Needed: an open-topped box that hangs a rover's computer behind its rear suspension tower. The datum is the tower's rear face on the centre line: x is negative to the rear, y left, z up from the box's lowest permitted level.

- Tower: four clearance holes at y ±11, z 7 and 16, screwed from the front. This is the only support.
- Shocks: 25 mm thick, behind the tower on both sides. They reach back to x = -26 and in to y ±37.
- Computer: board 100 x 79 mm, x -136 to -36, underside at z = 9, 25 mm high overall. Fixing holes at x -129 and -43, y ±29.
- Its plugs enter from the left, over x -122 to -50, up to 17 mm above the board's underside.
- Its fan moves 15 W of heat upward.
- A lid lies at z = 39, with screws at x -144 and -28, y ±15. With what it carries, it weighs 0.15 kg.
- The computer weighs 175 g. Knocks of 5 g, dust, four a year.

Everything hangs from four screws close together, so the neck matters most. It is 38 mm wide and runs 31 mm back from the tower, with solid cheeks round the screws and a hollow middle. It passes between the shocks and keeps the box 5 mm behind them.

With the lid's load the whole weighs about 0.4 kg, centred some 86 mm back. At 5 g that makes 1.7 N m. Pivoting on the neck's lower edge, each upper screw pulls about 45 N in a pilot hole 10 mm deep.

The box behind it is 110 x 90 mm with 2.5 mm walls, which leaves 2.5 to 3 mm round the board. Four bosses lift the board to z = 9, so air can enter through six floor slots beneath it. A 76 x 19 mm opening in the left wall takes the plugs. The rear lid screws have bosses outside the wall, clear of the board.

Left bare, the floor slots, two 18 x 20 mm windows in the front wall and the plug opening would let the fan draw dust in. So 2 mm open-cell filter foam is glued inside over slots and windows; it leaves 4.5 mm free under the board and 0.5 mm at its front edge. Foam 6 mm thick is packed round the plugs, against the sockets. Through the lid the fan blows outward, which keeps dust out there while it runs.

At 10 K of warming, 15 W takes 1.2 litres of air a second, or 0.7 m/s through the 1760 mm² of slots and windows. The computer's temperature at 15 W must still be checked with the foam in place.

PA12 printed from powder makes neck, bosses and openings in one piece, without a mould.

The model, in FreeCAD:

```python
"""Computer housing."""

import FreeCAD as App
import Part
from FreeCAD import Vector

PILOT = 2.3
SHAFT_Z = 88
TOWER_SPARE = [(y, z) for y in (-11, 11) for z in (60, 69)]
HOUSING_Z = 141
REAR_ENDS = (-141, -31)
REAR_HALF = 45
REAR_H = 39
LID_SCREWS = [(x, y) for x in (-144, -28) for y in (-15, 15)]
COMPUTER_SCREWS = [(-86 + x, y) for x in (-43, 43) for y in (-29, 29)]
BOTH = (-1, 1)


def on(axis, u, v, w):
    return {"x": Vector(w, u, v), "y": Vector(u, w, v), "z": Vector(u, v, w)}[axis]


def cylinders(axis, d, spots, low, high):
    """Cylinders along an axis; spots are in the two other coordinates."""
    return [Part.makeCylinder(d / 2, high - low, on(axis, u, v, low), on(axis, 0, 0, 1)) for u, v in spots]


def block(x, y, z):
    return Part.makeBox(x[1] - x[0], y[1] - y[0], z[1] - z[0], Vector(x[0], y[0], z[0]))


def rounded(axis, box, r):
    """A box with its four edges along an axis rounded by r."""
    along = on(axis, 0, 0, 1)
    edges = [e for e in box.Edges if abs(e.tangentAt(e.FirstParameter).dot(along)) > 0.99]
    return box.makeFillet(r, edges)


def span(half):
    return -half, half


REAR_NECK = [(y, SHAFT_Z + z - HOUSING_Z) for y, z in TOWER_SPARE]
COMPUTER_Z = 9
PORT_BLOCK = (-122, -50)
PORT_TOP = 17

housing = rounded("z", block(REAR_ENDS, span(REAR_HALF), (0, REAR_H)), 4)
corners = [(REAR_ENDS[1], 0), (0, 0), (0, 22), (-22, REAR_H), (REAR_ENDS[1], REAR_H)]
profile = Part.makePolygon([Vector(x, -19, z) for x, z in corners + corners[:1]])
neck = Part.Face(profile).extrude(Vector(0, 38, 0))
housing = housing.fuse([neck] + cylinders("z", 8, LID_SCREWS[:2], REAR_H - 12, REAR_H)).removeSplitter()

inside = block((REAR_ENDS[0] + 2.5, REAR_ENDS[1] - 2.5), span(REAR_HALF - 2.5), (2.5, REAR_H))
housing = housing.cut([
    rounded("z", inside, 2),
    block((REAR_ENDS[1] + 1, -3), span(7), (3, REAR_H)),
])
housing = housing.fuse(cylinders("z", 8, COMPUTER_SCREWS, 0, COMPUTER_Z)).removeSplitter()

cuts = cylinders("z", PILOT, COMPUTER_SCREWS, 0, COMPUTER_Z)
cuts += cylinders("z", PILOT, LID_SCREWS, REAR_H - 9, REAR_H)
cuts += cylinders("x", PILOT, REAR_NECK, -10, 0)
for x in range(-116, -50, 12):  # air comes in through the floor, and through filter foam glued inside
    cuts.append(block((x - 2, x + 2), span(22), (0, 3)))
for side in BOTH:  # windows, with the same foam inside
    window = block((REAR_ENDS[1] - 3, REAR_ENDS[1]), (side * 31 - 9, side * 31 + 9), (14, 34))
    cuts.append(rounded("x", window, 3))
# the plugs go in from the left, and foam is packed round them
port = block((PORT_BLOCK[0] - 2, PORT_BLOCK[1] + 2), (REAR_HALF - 3, REAR_HALF), (COMPUTER_Z, COMPUTER_Z + PORT_TOP + 2))
cuts.append(rounded("y", port, 2))

result = housing.cut(cuts).removeSplitter()
Part.show(result)
```
